A thrust nut sets the end play of a dividing head's spindle to 0.01 mm, and this part locks it there without shifting it. The thrust nut is 66 mm in diameter with its rear face 68 mm behind the head's tilt axis, and the spindle's M38 × 1.5 thread goes on to 84 mm; both turn in a recess 73 mm in diameter, and when the spindle is tilted upright its tail passes over a trough in the base whose floor is 88.5 mm from the tilt axis. The lock must hold through years of reversing cuts in oil and coolant, yet be released with a screwdriver and a pin spanner with 4 mm pins 54 mm apart; production is 600 a year.

An ordinary locknut, tightened against the thrust nut, would drag it round and spoil the setting. Here the nut is only run up to it. Three M6 set screws then press forward on the thrust nut and load both threads in opposite directions. They do not turn it, but they push it forward by the play in its own thread, 0.02 to 0.22 mm at 6H/6g. That is more than the whole end play and would bind the spindle. So the thrust nut is first set back by about that much, and the 0.01 mm is measured with the screws tight. If it is off, this nut is taken off, the thrust nut turned by 2.4° for each 0.01 mm, and the lock made again.

It is turned from C45 and blackened. At 12 mm thick it has eight turns of thread and takes a 12 mm screw without a projecting end. The screws stand at 120° on a 50 mm circle, so they push evenly; their holes are countersunk to 8 mm.

The outside is 68 mm. With the spindle upright, the nut's rear corner is then 86.7 mm from the tilt axis and passes the trough with 1.8 mm to spare. Two blind holes for the spanner, 4 mm in diameter and 6 mm deep, lie on a 54 mm circle between the screws.

The model, in build123d:

```python
"""Rear nut."""

from dataclasses import dataclass
from math import cos, radians, sin
from build123d import *

EDGE = 0.5
TAIL_M = 38
NUT_D = 68
NUT_Y = (-80, -68)
NUT_SCREW_R = 25
NUT_PIN_R = 27
NUT_SCREW_AT, NUT_PIN_AT = -85, -55
LOW = (Align.CENTER, Align.CENTER, Align.MIN)
CUT = Mode.SUBTRACT
FLIP = Rot(180, 0, 0)


def polar(r, angle):
    return r * cos(radians(angle)), r * sin(radians(angle))


def circle_of(r, count, start=0):
    return [polar(r, start + 360 * k / count) for k in range(count)]


def steps(start, *lands, edge=EDGE, bore=False):
    """A turned line of (diameter, z). A land is (d, end) or, tapered, (d, d at its end, end); outer corners are chamfered."""
    way, line = (-1 if bore else 1), []
    for k, (*d, end) in enumerate(lands):
        a, b = d[0], d[-1]
        rise = way * (a - lands[k - 1][-2]) if k else 99
        fall = way * (b - lands[k + 1][0]) if k + 1 < len(lands) else 99
        c0, c1, slope = min(edge, rise / 4), min(edge, fall / 4), (b - a) / (end - start)
        line += [(a - 2 * way * c0, start), (a + slope * c0, start + c0)] if c0 > 0.1 else [(a, start)] * (abs(rise) > 1e-6)
        line += [(b - slope * c1, end - c1), (b - 2 * way * c1, end)] if c1 > 0.1 else [(b, end)]
        start = end
    return line


def bore(start, *lands, edge=EDGE):
    return steps(start, *lands, edge=edge, bore=True)


def half(line, blends=()):
    """The half section through points (diameter, z); blends are (number of the point, radius)."""
    with BuildSketch(Plane.XZ) as section:
        with BuildLine():
            Polyline([(d / 2, z) for d, z in line], close=True)
        make_face()
        for k, radius in blends:
            fillet(section.vertices().sort_by_distance((line[k][0] / 2, line[k][1], 0))[0], radius)
    return section.sketch


@dataclass
class Turned:
    """A round blank. Grooves are (d, from, to); outside threads are (d, pitch, from, to)."""
    outside: list
    inside: list = ()
    grooves: list = ()
    threads: list = ()

    def section(self):
        inside = self.inside or [(0, self.outside[0][1]), (0, self.outside[-1][1])]
        face = half(self.outside + inside[::-1])
        for d, a, b in self.grooves:
            face -= half([(d, a), (d + 12, a), (d + 12, b), (d, b)])
        return face


def rod(d, start, end, at=Location()):
    return at * Pos(0, 0, start) * Solid.make_cylinder(d / 2, end - start)


def drilled(d, depth, at=Location(), core=None, deeper=0):
    """A blind hole down from z = 0 with its drill point; a tapped one goes on deeper at its core size."""
    core = core or d
    line = [(0, 0), (d, 0), (d, -depth)] + [(core, -depth), (core, -depth - deeper)] * bool(deeper)
    with BuildPart() as hole:
        revolve(half(line + [(0, -depth - deeper - 0.3 * core)]))
    return at * hole.part


REAR_NUT = Turned(steps(NUT_Y[0], (NUT_D, NUT_Y[1])), bore(NUT_Y[0], (TAIL_M, NUT_Y[1])))

with BuildPart() as nut:
    revolve(REAR_NUT.section())
    add([rod(6, *NUT_Y, Pos(*at)) for at in circle_of(NUT_SCREW_R, 3, NUT_SCREW_AT)], mode=CUT)
    with Locations([Pos(*at, NUT_Y[0]) for at in circle_of(NUT_SCREW_R, 3, NUT_SCREW_AT)]):
        Cone(4, 0, 4, align=LOW, mode=CUT)
    add([drilled(4, 6, Pos(*at, NUT_Y[0]) * FLIP) for at in circle_of(NUT_PIN_R, 2, NUT_PIN_AT)], mode=CUT)  # for a pin spanner

result = nut.part
```
